A three-wheeled cargo trailer needs a splash guard round its frame and electronics, open at the top and closed below by a separate pan at z = 150 (mm; z from the ground, y forward from the main axle, x from the centre). It must fit within x ±215, y -140 to 630 and under a plate at z = 340, let a battery tray 256 × 395 drop out below, and clear a steering fork whose top turns at z = 274 about y = 545, with a 7 mm cable rising 36 from that axis and swinging 45 degrees each way. Through its walls pass, on each side near y = 0 and z = 200, a 22 mm axle whose 25 mm collar goes in from outside, two 14 mm posts and an 11 mm sensor; at the tail two 16 mm bar legs, a lever, a switch, a socket and two sensors; and at the nose two camera lenses and two sensors; 200 a year. Two M5 screws at x ±72, y = 535 hold its front floor up to posts under the plate, and a block bonded inside each flank at y = 170 hangs it from the frame's rails.

This is a large, lightly loaded tub, so I vacuum form it from black ABS, about 3 mm thick. Unpainted black hides scratches from grit.

The walls lean out by about 6 degrees toward the rim, so the tub leaves its mould, and 22 mm rounds keep the sheet from thinning at the lower corners. The rim stops level with the plate at 340.

The floor steps up to z = 278 over the front wheel, 4 mm above the fork. A 90 mm hole there clears the swinging cable by about 5.5 mm. Behind the step the tub is cut off at 150, which leaves an opening about 450 mm long for the tray.

Holes are routed or drilled in a jig after forming, because formed sheet varies. The axles' collars, the posts and the side sensors get 1.5 mm of room all round, and the bar legs get 3 mm. These gaps let in some spray, so the electric units inside need their own seals.

The model, in CadQuery:

```python
"""Underbody."""

import math
import cadquery as cq

WALL, FLAT_WALL = 3, 3.2  # formed ABS; flat floors thin less
PEAK = 0.06  # the plans come to a slight peak at both ends
BELLY_RIM_PLAN, BELLY_RIM_Z = (-117, 260, 622, 212, 4.6, 2.65), 340
BELLY_FLOOR_PLAN, BELLY_Z = (-90, 240, 585, 188, 5.5, 2.65), 125
CHIN_Z = 278
KEEL = [(-200, 255, 0), (-50, BELLY_Z, 60), (365, BELLY_Z, 45), (432, CHIN_Z, 50), (700, CHIN_Z, 0)]  # y, z, radius
CHINE = 22
PAN_Z = 150
PLATE_T = 8
BAR_X = 120
BAR_Z = 203
TYRE_D = 410
TYRE_W = 50
HALF_TRACK = 280
CAMBER = 3
AXLE_Z = (TYRE_D - TYRE_W) / 2 * math.cos(math.radians(CAMBER)) + TYRE_W / 2
AXLE_PLATE_Z = -112
RAIL_Z = AXLE_PLATE_Z - PLATE_T
POST_X = 35
POST_PITCH = 30
PICKUP_AT = (15, -36)  # wheel speed sensor
STEER_Y = 545
GROMMET_D = 14
CHIN_WAY_D = 90
SPACER_AT = (72, 535)
CAMERA_Z, CAMERA_EYE_X = 307, 25
SONAR_SEAT_D = 26
BRAKE_Z = 285
BRAKE_STROKE = 20
SLIDER_H = 70
CAM_R = 18.5
CAM_THROW = (BRAKE_STROKE + 1) / 2
RELEASE_Z = BRAKE_Z - SLIDER_H - CAM_R - CAM_THROW


def ring(plan, z, inset=0):
    """A closed line round the body, as a function of the angle from the tail."""
    tail, widest, nose, half, tail_n, nose_n = plan

    def point(angle):
        s, c = math.sin(math.radians(angle)), math.cos(math.radians(angle))
        n, reach = (tail_n, widest - tail) if c > 0 else (nose_n, nose - widest)
        r = (abs(s) ** n + abs(c) ** n) ** (-1 / n)
        x = (half - inset) * r * s
        return cq.Vector(x, widest - (reach - inset - PEAK * (math.hypot(x, 6) - 42)) * r * c, z)

    return point


def loop(line):
    """The ring as a closed spline, with its seam on the left flank."""
    points = [line(a) for a in range(-90, 270, 5)]
    return cq.Wire.assembleEdges([cq.Edge.makeSpline(points, periodic=True, parameters=list(range(73)))])


def above(line, top, raised=0):
    """All that lies between a line of the side view and the height top."""
    corners = [(y, z) for y, z, _ in line] + [(line[-1][0], top), (line[0][0], top)]
    face = cq.Face.makeFromWires(cq.Wire.makePolygon([cq.Vector(y, z, 0) for y, z in corners], close=True))
    for y, z, radius in line:
        if radius:
            corner = min(face.Vertices(), key=lambda v: math.dist(v.toTuple(), (y, z, 0)))
            face = face.fillet2D(radius, [corner])
    outline = face.outerWire()
    if raised:
        outline = outline.offset2D(-raised)[0]
    return cq.Workplane("YZ", origin=(-300, 0, 0)).placeSketch(cq.Sketch().face(outline)).extrude(600)


def belly(depth=0):
    """The solid inside the underbody's skin."""
    floor = loop(ring(BELLY_FLOOR_PLAN, BELLY_Z - 5, depth))
    rim = loop(ring(BELLY_RIM_PLAN, BELLY_RIM_Z + 15, depth))
    return (
        cq.Workplane(obj=cq.Solid.makeLoft([floor, rim], True))
        .intersect(above(KEEL, 400, FLAT_WALL if depth else 0))
        .faces("%BSPLINE")
        .edges()
        .filter(lambda e: e.BoundingBox().zmax < BELLY_RIM_Z)
        .fillet(CHINE - depth)
    )


SKIN = belly()


def on_belly(inside, outward):
    """Where a line from inside meets the underbody's skin, and the normal there."""
    inside, outward = cq.Vector(inside), cq.Vector(outward)
    line = cq.Edge.makeLine(inside, inside + outward * 400)
    hit = max(line.intersect(SKIN.val()).Vertices(), key=lambda v: v.Center().dot(outward))
    face = min(SKIN.faces().vals(), key=lambda f: f.distance(hit))
    return hit.Center(), face.normalAt(hit.Center())


def rod(d, length, at, along):
    return cq.Solid.makeCylinder(d / 2, length, cq.Vector(at), cq.Vector(along))


def panel_hole(hit, d):
    at, normal = hit
    return rod(d, 10, at + normal * 2, normal * -1)


def side_hole(inside, outward, d):
    return rod(d, 150, inside, outward)


SIDES = (-1, 1)
AXLES = [cq.Plane((s * HALF_TRACK, 0, AXLE_Z), (0, 1, 0), (s, 0, math.tan(math.radians(CAMBER)))) for s in SIDES]
POSTS = [(POST_X, s * POST_PITCH / 2) for s in SIDES]
SONARS = [on_belly((s * 50, 0, 236), (0, -1, 0)) for s in SIDES]
MAIN_SWITCH, CHARGE_SOCKET = (on_belly((s * 86, 0, 236), (0, -1, 0)) for s in SIDES)
LEVER_WAY = on_belly((0, 0, RELEASE_Z), (0, -1, 0))

UNDERBODY_BORES = [
    *[side_hole(axle.toWorldCoords((x, s * y, RAIL_Z)), axle.zDir, d) for axle, s in zip(AXLES, SIDES)
      for x, y, d in [(0, 0, 28), (*POSTS[0], 17), (*POSTS[1], 17), (*PICKUP_AT, 14)]],
    *[side_hole((s * BAR_X, 0, BAR_Z), (0, -1, 0), 22) for s in SIDES],
    *[side_hole((s * CAMERA_EYE_X, 500, CAMERA_Z), (0, 1, 0), 16) for s in SIDES],
    *[side_hole((s * 74, 500, 308), (0, 1, 0), SONAR_SEAT_D) for s in SIDES],
    *[panel_hole(hit, 18.25) for hit in (*SONARS, CHARGE_SOCKET)],
    panel_hole(MAIN_SWITCH, 22.25),
    panel_hole(LEVER_WAY, GROMMET_D),
    *[rod(6, 8, (s * SPACER_AT[0], SPACER_AT[1], CHIN_Z), (0, 0, 1)) for s in SIDES],
]

zone = cq.Workplane(origin=(0, 250, PAN_Z)).box(600, 900, BELLY_RIM_Z - PAN_Z, centered=(True, True, False))
chin_way = cq.Workplane(origin=(0, STEER_Y, CHIN_Z - 10)).circle(CHIN_WAY_D / 2).extrude(20)

tub = (
    SKIN.intersect(zone)
    .cut(belly(WALL))
    .cut(chin_way)
    .cut(cq.Compound.makeCompound(UNDERBODY_BORES))
)

result = tub
```
